- Carries a safety valve, a float vent and a gauge on a boiler pipe; 100,000 a year.
- Datum: centre of the inlet face, z up, gauge towards +y.
- Boiler pipe: G1 male, from below.
- Valve: axis y = −35, shoulder z = 46. Spigot 14.5 long, 18.92 across, 19.92 over its top 7.2. O-ring 16 × 1.5, 11 below the shoulder. M4 cone screw from −y at z = 41.8. Seat bore 13; no narrower passage wanted.
- Vent: 28.6 plate on a rim at z = 102; O-ring 23 × 1.5 in a 26 bore, resting at z = 98.5; M30 × 1 lid. Float 24.1 across, resting at z = 54.
- Gauge: axis z = 23.5, shoulder y = 40. Stem 13 long, 15.92 across, 16.92 over its first 5.2; 14 flat neck. O-ring 13 × 1.5 at y = 30.5. Clip wire 1.5 at y = 37, 7.75 above and below the axis.
- Glycol water, 110 °C, 4.5 bar; 40 N m from the discharge pipe.
- Millimetres throughout.

All the axes lie in one plane, so a hot forging in CW617N can part there and needs no cores. Every bore is then turned, milled or drilled from an open end.

The float chamber stands over the inlet, with a 16 mm column between them for rising air. Its bore is 25 mm and its wall 2 mm.

The arms are 18.4 mm outside with a 13 mm passage. With 40 N m in bending, 40,000 / 459 mm³ gives 87 MPa.

The valve's socket is 19 mm, opening to 20 mm over its outer 7.5 mm. The O-ring therefore passes the screw hole without touching it. The gauge's socket steps from 16 to 17 mm for the same reason at the clip slots. The rim has a 20° lead-in that starts at 27 mm.

One shortfall: the two drills leave 12.8 mm across where they meet in the elbow, not 13 mm.

The model, in FreeCAD:

```python
"""Manifold."""

from math import cos, radians, sin, tan
import FreeCAD as App
import Part
from FreeCAD import Vector

INLET_D = 33.25
INLET_CORE = 30.5
INLET_THREAD = 17
RIM_D = 30
SCREW_D = 4
PLUG_STEP = 0.5
STEP_DEPTH = 7.5
STOCK, END_DRAFT, BLEND = 1.2, 6, 1.5  # of the forgings: on machined faces, and in inside corners
EDGE, BREAK = 0.6, 0.4  # chamfers, outside and inside
NUT_AF, NUT_H = 38, 19.5
CONE_D, CONE_TOP_D, CONE_TOP = 35.5, 26, 30
COLUMN_D, COLUMN_BORE, COLUMN_TOP = 22, 16, 48.5
INLET_DEPTH, FUNNEL_TOP = 19.5, 31.5
CUP_D, COLLAR_D, COLLAR_Z, RIM_Z = 29, 32, 88, 102  # the float chamber
CHAMBER_D, CHAMBER_FLOOR = 25, 54
RIM_L = 10.5
RECESS_D = 26
RECESS_H = 3.5
RECESS_MOUTH, RECESS_LEAD = 27, 1.4  # a lead-in of 20 degrees, wider than the O-ring
ARM_Z = 23.5
ARM_D, PASSAGE_D, VALVE_Y = 18.4, 13, -35
PASSAGE_END, ELBOW_Z = VALVE_Y - 2, ARM_Z - 2  # where the two drills end
ELBOW_D, ELBOW_TOP, SOCKET_D, SOCKET_Z = 19, 27.5, 24, 30
BAND_D, BAND_Z, SOCKET_TOP = 25, 38.5, 46
SOCKET_BORE, SOCKET_DEPTH, PAD_R = 19, 15, 14.5
PAD_W, PAD_Z, SCREW_Z = 9, 36.5, 41.8
SEAM_W, SEAM_H = 1.8, 0.25  # the trimmed flash
PORT_D, PORT_Y, PORT_END, PORT_BORE, PORT_DEPTH = 22, 26, 42, 16, 15.5  # the gauge's socket
KEY_W, KEY_PLAY, KEY_DEPTH = 14, 0.15, 2
CLIP_Y, SLOT_W, SLOT_FLOOR = 37, 2, 5.5
X, Y, Z = Vector(1, 0, 0), Vector(0, 1, 0), Vector(0, 0, 1)
# planes: origin, x and y directions
XZ_PLANE = (Vector(0, 0, 0), X, Z)
VALVE_PLANE = (Vector(0, VALVE_Y, 0), X, Z)
ARM_PLANE = (Vector(0, 0, ARM_Z), X, Y)
LEAD_IN = PLUG_STEP / tan(radians(30))
DRILL_POINT = tan(radians(31))


def outline(*points, on=XZ_PLANE):
    """A face through the points; a point's third number rounds its corner."""
    origin, x, y = on
    corners = [origin + x * p[0] + y * p[1] for p in points]
    bends = []  # start, middle and end of each corner
    for i, p in enumerate(points):
        corner = corners[i]
        if len(p) == 3:
            back = (corners[i - 1] - corner).normalize()
            ahead = (corners[(i + 1) % len(corners)] - corner).normalize()
            half = back.getAngle(ahead) / 2
            length = p[2] / tan(half)
            middle = corner + (back + ahead).normalize() * (p[2] / sin(half) - p[2])
            bends.append((corner + back * length, middle, corner + ahead * length))
        else:
            bends.append((corner, None, corner))
    edges = []
    for i, (start, middle, end) in enumerate(bends):
        edges.append(Part.LineSegment(bends[i - 1][2], start).toShape())
        if middle is not None:
            edges.append(Part.Arc(start, middle, end).toShape())
    return Part.Face(Part.Wire(edges))


def turned(*points, on=XZ_PLANE):
    """The outline revolved about the y axis of its plane."""
    return outline(*points, on=on).revolve(on[0], on[2], 360)


def join(body, part, radius):
    """The part fused to the body, with a fillet along the edges where they meet."""
    old = Part.makeCompound([e for e in body.Edges + part.Edges if not e.Degenerated])

    def is_new(edge):
        if edge.Degenerated:
            return False
        spot = edge.valueAt(edge.getParameterByLength(0.4 * edge.Length))
        return old.distToShape(Part.Vertex(spot))[0] > 1e-3

    fused = body.fuse(part)
    return fused.makeFillet(radius, [e for e in fused.Edges if is_new(e)])


def crown(d):
    """How far a forged end of this diameter stands out at its middle."""
    return STOCK + d / 2 * tan(radians(END_DRAFT))


def valve_socket():
    """The elbow and its socket, with the set screw's pad."""
    top, w = SOCKET_TOP + 8, PAD_W / 2
    pad = outline((-w, PAD_Z + 0.3, 1.5), (0, PAD_Z, 20), (w, PAD_Z + 0.3, 1.5), (w, top - 3, 1.5), (-w, top - 3, 1.5))
    pad = pad.extrude(Vector(0, -(PAD_R + 1), 0)).common(Part.makeCylinder(PAD_R, top))
    pad_front = min(pad.Faces, key=lambda f: f.CenterOfMass.y)
    pad = pad.makeFillet(0.7, pad_front.Edges)
    socket = turned((0, ARM_Z - ELBOW_D / 2), (ELBOW_D / 2, ARM_Z - ELBOW_D / 2, ELBOW_D / 2 - 0.2), (ELBOW_D / 2, ELBOW_TOP, 1.5),
                    (SOCKET_D / 2, SOCKET_Z, 1.5), (SOCKET_D / 2, BAND_Z - 0.5, 1), (BAND_D / 2, BAND_Z + 0.5, 1), (BAND_D / 2, top), (0, top))
    socket = join(socket, pad, 0.7)
    return socket.cut(turned((0, SOCKET_TOP + crown(2 * PAD_R + 2)), (PAD_R + 1, SOCKET_TOP + STOCK), (PAD_R + 1, top), (0, top)))


def manifold_forging():
    nut_r = NUT_AF / 2 + 3
    corner = NUT_AF / 2 / cos(radians(22.5))
    octagon = [(corner * cos(radians(a)), corner * sin(radians(a)), 3) for a in range(0, 360, 45)]
    forging = outline(*octagon, on=(Vector(0, 0, -5), X, Y)).extrude(Vector(0, 0, NUT_H + 10))
    forging = forging.common(turned((0, -crown(2 * nut_r)), (nut_r, -STOCK), (nut_r, NUT_H - 1.6), (0, NUT_H + 5.4)))
    nut_rim = [e for e in forging.Edges if all(NUT_H / 2 < v.Z < NUT_H for v in e.Vertexes)]
    forging = forging.makeFillet(BLEND + 0.3, nut_rim)
    # cone, column and float chamber
    column = turned((0, NUT_H - 2), (CONE_D / 2, NUT_H - 2), (CONE_TOP_D / 2, CONE_TOP, 4), (COLUMN_D / 2, CONE_TOP + 2, 3),
                    (COLUMN_D / 2, COLUMN_TOP, 3), (CUP_D / 2, COLUMN_TOP + 3.5, 3), (CUP_D / 2, COLLAR_Z - 2, 3), (COLLAR_D / 2, COLLAR_Z, 3),
                    (COLLAR_D / 2, RIM_Z + STOCK, 1.5), (0, RIM_Z + crown(COLLAR_D)))
    forging = join(forging, column, BLEND + 0.3)
    # both arms and the gauge's socket
    arms = turned((0, VALVE_Y), (ARM_D / 2, VALVE_Y), (ARM_D / 2, PORT_Y - 2.5, 3), (PORT_D / 2, PORT_Y, 2),
                  (PORT_D / 2, PORT_END + STOCK, 1.5), (0, PORT_END + crown(PORT_D)), on=ARM_PLANE)
    forging = join(forging, arms, BLEND)
    forging = join(forging, valve_socket().translated(Vector(0, VALVE_Y, 0)), BLEND)
    # the trimmed flash, down pad and socket, round the elbow, under the arm and down the octagon's corner
    front, elbow_r = VALVE_Y - SEAM_H, ELBOW_D / 2
    flash = outline((front - PAD_R, SOCKET_TOP + 0.8), (front - PAD_R, PAD_Z - SEAM_H, 0.9), (front - SOCKET_D / 2, PAD_Z - SEAM_H, 0.7),
                    (front - SOCKET_D / 2, SOCKET_Z - 0.1, 1.7), (front - elbow_r, ELBOW_TOP - 0.1, 1.3),
                    (front - elbow_r, ARM_Z - elbow_r - SEAM_H, elbow_r), (-corner, ARM_Z - elbow_r - SEAM_H, BLEND), (-corner, 0), (0, 0), (0, ARM_Z),
                    (VALVE_Y, ARM_Z), (VALVE_Y, SOCKET_TOP + 0.8), on=(Vector(-SEAM_W / 2, 0, 0), Y, Z)).extrude(Vector(SEAM_W, 0, 0))
    return forging.fuse(flash)


def socket_profile(bore, mouth, depth):
    """A plug-in socket from its floor to its mouth."""
    r, step = bore / 2, mouth - STEP_DEPTH
    return [(PASSAGE_D / 2, mouth - depth), (r, mouth - depth), (r, step - LEAD_IN), (r + PLUG_STEP, step), (r + PLUG_STEP, mouth)]


point = PASSAGE_D / 2 * DRILL_POINT
manifold = manifold_forging()
# the inlet
manifold = manifold.cut(
    turned((0, -5), (NUT_AF, -5), (NUT_AF, 1), (NUT_AF / 2 + 2, 1), (NUT_AF / 2, 0), (INLET_D / 2 + BREAK, 0), (INLET_D / 2, BREAK),
           (INLET_D / 2, INLET_THREAD), (INLET_CORE / 2, INLET_THREAD), (INLET_CORE / 2, INLET_DEPTH), (COLUMN_BORE / 2, FUNNEL_TOP),
           (COLUMN_BORE / 2, RIM_Z), (0, RIM_Z))
)
# the float chamber and its rim
manifold = manifold.cut(
    turned((0, CHAMBER_FLOOR), (CHAMBER_D / 2, CHAMBER_FLOOR), (CHAMBER_D / 2, RIM_Z - RECESS_H), (RECESS_D / 2, RIM_Z - RECESS_H),
           (RECESS_D / 2, RIM_Z - RECESS_LEAD), (RECESS_MOUTH / 2, RIM_Z), (RIM_D / 2 - EDGE, RIM_Z), (RIM_D / 2, RIM_Z - EDGE), (RIM_D / 2, RIM_Z - RIM_L),
           (RIM_D / 2 + 2, RIM_Z - RIM_L - 2), (RIM_D / 2 + 2, RIM_Z + 5), (0, RIM_Z + 5))
)
# the valve's socket
manifold = manifold.cut(
    turned((0, ELBOW_Z - point), (PASSAGE_D / 2, ELBOW_Z), *socket_profile(SOCKET_BORE, SOCKET_TOP, SOCKET_DEPTH),
           (PAD_R + 3, SOCKET_TOP), (PAD_R + 3, SOCKET_TOP + 5), (0, SOCKET_TOP + 5), on=VALVE_PLANE)
)
manifold = manifold.cut(Part.makeCylinder(SCREW_D / 2, PAD_R + 1, Vector(0, VALVE_Y, SCREW_Z), Vector(0, -1, 0)))
# the passage through both arms, and the gauge's socket
manifold = manifold.cut(
    turned((0, PASSAGE_END - point), (PASSAGE_D / 2, PASSAGE_END), *socket_profile(PORT_BORE, PORT_END, PORT_DEPTH),
           (PORT_D, PORT_END), (PORT_D, PORT_END + 5), (0, PORT_END + 5), on=ARM_PLANE)
)
key_w, key_h = KEY_W + KEY_PLAY, PORT_D + 2
manifold = manifold.cut(Part.makeBox(key_w, 2 * KEY_DEPTH, key_h, Vector(-key_w / 2, PORT_END - KEY_DEPTH, ARM_Z - key_h / 2)))
for side in (1, -1):
    slot_z = ARM_Z + side * (SLOT_FLOOR + 4)
    manifold = manifold.cut(Part.makeBox(PORT_D, SLOT_W, 8, Vector(-PORT_D / 2, CLIP_Y - SLOT_W / 2, slot_z - 4)))

result = manifold.removeSplitter()
Part.show(result)
```
